Two formed ABS covers of a robot, nose and left flank, meet edge to edge and need joining from behind.

- Both are 3.2 mm thick. The seam lies 362 mm left of the middle plane, where the shoulder rounds over into the flank.
- It climbs the front from the skirt, 84 mm above the floor, turns over the brow and runs back along the roof to 60 mm behind the drive axle.
- The joint must not show outside, and the skirt's edge must stay clean.
- The hood's edge passes 339 mm from the middle plane, so nothing may reach further inward than 341.
- Someone leaning on the flank loads 100 mm of seam with 300 N.
- The covers are never parted again.
- Needed: 150 a year.

The joint is permanent and hidden, so a bonded backing strip beats screws, which would show. It must follow a surface that curves both ways for over a metre. I therefore form it from ABS, like the covers, so one adhesive suits all three and they expand together.

It copies the covers' inside with a 0.15 mm gap for glue and laps each by about 24 mm. Over 100 mm of seam, 300 N on 2,400 mm² is only 0.13 MPa, but that is the mean in shear. Leaning pushes the flank inward, which would peel the strip off the nose, starting at the seam. The covers' edges, 0.15 mm apart, are therefore glued to each other as well: they are cut square to the push, which presses them together. On at least 100 x 3.2 mm that is at most 0.94 MPa in compression, which a structural adhesive for ABS carries. The strip is 2.2 mm thick, thinner than the covers, so it gives way to their shape when clamped.

Its inner edge stops 342 mm from the middle plane. The lower end stops 14 mm above the skirt, out of sight and clear of the trimmed edge.

Six 4.5 mm holes hold it to the router's plate for trimming. In the joint they show that the glue has spread.

The part in CadQuery (millimetres):

```python
"""Left strap."""

import math
import cadquery as cq

CLEAR = {3: 3.4, 4: 4.5, 5: 5.5, 6: 6.6, 8: 9}  # ISO 273 clearance holes
CROWN = [(-645, 60), (-638, 208), (-627, 468), (-621, 673), (-523, 872), (-254, 891), (85, 861), (367, 744), (459, 543), (493, 221), (494, 60)]
CREASE = [(-617, 60), (-610, 207), (-596, 467), (-585, 660), (-505, 831), (-253, 856), (75, 826), (348, 722), (441, 538), (476, 219), (476, 60)]
FLANK = [(-528, 60), (-524, 206), (-512, 464), (-495, 629), (-452, 741), (-233, 760), (28, 742), (278, 641), (339, 510), (379, 206), (376, 60)]
HALF_WIDTH, CREASE_Y, CREASE_BLEND, SHOULDER_BULGE = 375, 226, 18, 0.11
EDGE_Y, EDGE_RUN = 362, 18  # the rounded edge begins at EDGE_Y and runs out on the flank
WALL = 3.2
GLUE_GAP = 0.15
SKIRT_FRONT = 84
HOOD_Y, SEAM, NOSE_END = 339, 3, 60  # the hood's edge, the open gap beside it, and the nose's rear end
LAP, STRAP_T, STRAP_HOLES = 14, 2.2, [("front", 130), ("front", 330), ("front", 530), ("roof", -420), ("roof", -210), ("roof", 0)]


def arch(polygon, u):
    """The point at u (0 to 1) of the cubic B-spline of a control polygon."""
    spans = len(polygon) - 3
    k = min(max(int(u * spans), 0), spans - 1)
    knot = lambda i: min(max(i - 3, 0), spans) / spans
    d = [complex(*p) for p in polygon[k:k + 4]]
    for r in (1, 2, 3):
        for j in range(3, r - 1, -1):
            share = (u - knot(j + k)) / (knot(j + k + 4 - r) - knot(j + k))
            d[j] = (1 - share) * d[j - 1] + share * d[j]
    return d[3]


def outside(u, y):
    """x + iz of the skin: a crowned band, a blended crease and a shoulder."""
    y, start, width = abs(y), CREASE_Y - CREASE_BLEND, HALF_WIDTH - CREASE_Y
    fall = lambda s: s - SHOULDER_BULGE * s * (1 - s)
    t = min(max((y - start) / (2 * CREASE_BLEND), 0), 1)
    crown = 1 - (1 - (min(y, start) / CREASE_Y) ** 2) * (1 - t) ** 2
    shoulder = fall(max(y - CREASE_Y, CREASE_BLEND) / width) * t * t
    a, b, c = (arch(p, u) for p in (CROWN, CREASE, FLANK))
    return a + (b - a) * crown + (c - b) * shoulder


def slope(u, y):
    """The outward direction in the section, and how fast the skin falls toward +y."""
    along = outside(u + 1e-4, y) - outside(u - 1e-4, y)
    out = 1j * along / abs(along)
    return out, ((outside(u, y - 0.05) - outside(u, y + 0.05)) / out).real * 10


def skin(u, y, depth=0):
    out, fall = slope(u, y) if depth else (0, 0)
    p = outside(u, y) - out * depth * math.hypot(1, fall)
    return cq.Vector(p.real, y, p.imag)


def skin_plane(face, y, at, depth=0):
    """The tangent plane on the "front" or "rear" at height at, or on the "roof" at x = at; its z points out."""
    low, high = {"front": (0, 0.45), "roof": (0.25, 0.8), "rear": (1, 0.55)}[face]
    for _ in range(22):
        u = (low + high) / 2
        p = skin(u, y, depth)
        low, high = (u, high) if (p.x if face == "roof" else p.z) < at else (low, u)
    out, fall = slope(u, y)
    normal = cq.Vector(out.real, fall, out.imag).normalized()
    across = cq.Vector(0, 1, 0).cross(normal) if face == "roof" else cq.Vector(0, 0, 1).cross(normal)
    return cq.Plane(origin=p, xDir=across, normal=normal)


def arch_wire(point):
    steps = [k / 32 for k in range(-1, 34)]
    points = [point(u) for u in steps]
    return cq.Wire.assembleEdges([cq.Edge.makeSpline(points, parameters=steps), cq.Edge.makeLine(points[-1], points[0])])


def edge_point(u, t, depth):
    """The rounded edge from the left shoulder (t = 0) to the flank (t = 1)."""
    a, b = outside(u, EDGE_Y), arch(FLANK, u)
    c = b + (b - a) / abs(b - a) * EDGE_RUN
    out, rise = slope(u, EDGE_Y)[0], HALF_WIDTH - EDGE_Y
    lean = math.atan2(-(((b - a) * (1 - t) + (c - b) * t) / out).real, rise * (1 - t))
    p = a * (1 - t) ** 2 + 2 * b * t * (1 - t) + c * t * t - out * depth * math.cos(lean)
    return cq.Vector(p.real, -(HALF_WIDTH - rise * (1 - t) ** 2 - depth * math.sin(lean)), p.imag)


def flank_body(depth, reach=40):
    """The left end of the skin, from under the hood's edge outward."""
    wires = [arch_wire(lambda u: skin(u, -y, depth)) for y in range(EDGE_Y - reach, EDGE_Y, 8)]
    return cq.Solid.makeLoft(wires + [arch_wire(lambda u: edge_point(u, k / 5, depth)) for k in range(6)])


def strap_blank():
    """A seam strap, seen from the side: all outside the flat flank, from LAP above the skirt to the nose's end."""
    points = [edge_point(k / 32, 0.9, WALL) for k in range(22)]
    limits = cq.Workplane(origin=(NOSE_END - 800, -400, SKIRT_FRONT + LAP)).box(800, 400, 900, centered=False)
    return (
        cq.Workplane("XZ", origin=(0, -HOOD_Y - SEAM, 0))
        .spline([(p.x, p.z) for p in points])
        .lineTo(points[-1].x, 900)
        .lineTo(-700, 900)
        .lineTo(-700, points[0].z)
        .close()
        .extrude(50)
        .intersect(limits)
    )


def strap_holes(side):
    """It is screwed to the router's plate through these; later they show that the glue has spread."""
    return [(skin_plane(face, side * (EDGE_Y - 8), at, WALL + GLUE_GAP), CLEAR[4]) for face, at in STRAP_HOLES]


def make_left_strap():
    """Bonded inside across the seam, it laps nose and panel by 24 each."""
    outer, inner = flank_body(WALL + GLUE_GAP), flank_body(WALL + GLUE_GAP + STRAP_T)
    strap = strap_blank().intersect(cq.Workplane(obj=outer)).cut(cq.Workplane(obj=inner))
    for plane, d in strap_holes(-1):
        strap = strap.cut(cq.Workplane(plane).workplane(offset=-WALL - 3).circle(d / 2).extrude(WALL + 6))
    return strap


result = make_left_strap()
```
